Job: the bearing housing of a rocking castor beam on an indoor robot. It sits across the beam and turns on a fixed 12 mm pin, ±3.4°, slowly and often.

All lengths are from the beam's middle, along the pin. The beam is a 3 mm steel channel whose flanges' outer faces lie at ±40; its holes will be cut to suit your part, which is welded in. The fixed yoke's cheeks begin at ±43. Each end takes a pressed-in flanged bush, 12 × 14 × 12, with a flange 20 in diameter and 1 thick that runs against the cheek.

The worst load is 1,400 N, square to the pin and shared by both bushes. One per robot makes 40 a year.

Since it is welded to a mild steel channel, the tube is mild steel too: S235, turned from bar, with the bore left 0.2 mm under size. It is reamed to 14 mm H7 for the bushes once the tube is welded in, because the welds run right round their seats and draw them in.

Length follows from the yoke. At 83 mm, plus two 1 mm flanges, it takes 85 of the 86 mm between the cheeks and leaves 1 mm of end play. It also stands 1.5 mm proud of each side of the channel, which gives the weld an edge.

The outside is 22 mm. After the 0.5 mm chamfer the end face is still 21 mm across, so the 20 mm flange is supported fully, and the 4 mm wall is thick enough to weld. The same chamfer inside leads the bush in. Each bush carries 700 N / (12 × 12 mm) = 4.9 MPa, which is light for slow rocking.

CAD program (OpenSCAD, mm):

```openscad
// Pivot tube, along z. z = 0 is one end, so the beam's middle lies at z = 41.5.

$fn = 96;

pivot_tube = [22, 83];
bush_d = 14;  // as reamed after welding; turned to 13.8

// What the profile (diameter, z) gives when it turns about z.
module turned(profile) {
    rotate_extrude()
        polygon([for (p = profile) [p[0] / 2, p[1]]]);
}

// A tube's profile from z = 0, with its four edges chamfered.
function sleeve_profile(outside, bore, length, edge) =
    let (c = 2 * edge)
    [
        [bore + c, 0],
        [outside - c, 0],
        [outside, edge],
        [outside, length - edge],
        [outside - c, length],
        [bore + c, length],
        [bore, length - edge],
        [bore, edge]
    ];

turned(sleeve_profile(pivot_tube[0], bush_d, pivot_tube[1], 0.5));
```
